Each stand of a small conveyor has two upright legs joined by a level cross member. This part ties the member's top face to the leg's inner face, at right angles. Legs and member are the same aluminium profile, 68 mm wide, with two lengthwise slots 6.6 mm wide, 25 mm to each side of its middle.

M6 slot nuts, 24 mm long with their leaf springs, sit in the slots and must lie wholly inside the member's end. The screws have 10 mm heads. The stand's weight goes down the legs, so the joint only has to keep them square and parallel while the stand is carried and bolted down. The part must not stick out past the profile's width. Four per conveyor: 4,000 a year, for a dry hall.

Stock steel angle already has the right shape, so the bracket is a 66 mm length of 25 × 25 × 3 mm mild steel, 1 mm inside the profile at each side. Sawing, drilling and powder coating are all it needs.

Each flange has two 6.6 mm holes, 50 mm apart to match the slots. Using both slots stops the member from twisting on the leg. The holes are 15 mm from the corner. There the 24 mm slot nut starts 3 mm inside the member's end, and the screw head clears the other flange by 7 mm. Between hole and free edge 6.7 mm of steel remain.

CAD program (CadQuery, mm):

```python
"""Corner bracket."""

import cadquery as cq

M6_CLEAR = 6.6
LEG_SLOT = 25
CORNER, CORNER_T, CORNER_L, CORNER_HOLE = 25, 3, 66, 15

hole_points = [(-LEG_SLOT, CORNER_HOLE), (LEG_SLOT, CORNER_HOLE)]

angle = (
    cq.Workplane("XY")
    .box(CORNER_L, CORNER, CORNER_T, centered=(True, False, False))
    .union(cq.Workplane("XY").box(CORNER_L, CORNER_T, CORNER, centered=(True, False, False)))
    .copyWorkplane(cq.Workplane("XY", origin=(0, 0, CORNER_T)))
    .pushPoints(hole_points)
    .hole(M6_CLEAR)
    .copyWorkplane(cq.Workplane("XZ"))
    .pushPoints(hole_points)
    .hole(M6_CLEAR)
)

result = angle
```
